When a loaded container carrier hits a bump, its axle rises against a rubber buffer under the frame. This part holds the buffer.

- Buffer: 100 diameter, flat back, with a central M12 stud 16 long. It must be replaceable from below.
- Above: the lower end of a vertical steel post, 100 wide and only 25 thick, centred on the buffer. Your part is welded to it.
- Load: 150 kN upward, spread over the buffer's back.
- Wet and gritty, close to the wheels.
- Needed: 480 a year.

The buffer is four times as wide as the post is thick, so this part has to work as a plate that bends about the post's faces.

The pressure is 150,000 / 7,854 = 19 MPa, and the buffer reaches 37.5 past each face. In the middle strip that gives 19 x 37.5² / 2 = 13,400 Nmm per millimetre. At 20 thick the stress is 200 MPa, which suits S355; at 12 thick it would be 560, past yield.

It is a laser-cut disc of 120. That backs the whole buffer and leaves 10 beyond each end of the post for the weld to run round.

The middle has an M12 thread. The 16 mm stud screws into the plate and stops short of the post, so the buffer comes off from below without a nut.

CAD program (FreeCAD, mm):

```python
"""Bump foot."""

import FreeCAD as App
import Part
from FreeCAD import Vector

TYRE_D = 1350
AXLE_Z = TYRE_D / 2
BUMP_GAP = 56
BUFFER_D = 100
BUFFER_H = 25
BUMP_FOOT_T = 20
AXLE_H = 200
YOKE_T = 50

BUMP_Z = AXLE_Z + AXLE_H / 2 + YOKE_T + BUMP_GAP + BUFFER_H


def make_bump_foot():
    base = Vector(0, 0, BUMP_Z)
    foot = Part.makeCylinder((BUFFER_D + 20) / 2, BUMP_FOOT_T, base)
    hole = Part.makeCylinder(12 / 2, BUMP_FOOT_T, base)
    return foot.cut(hole)


result = make_bump_foot()
Part.show(result)
```
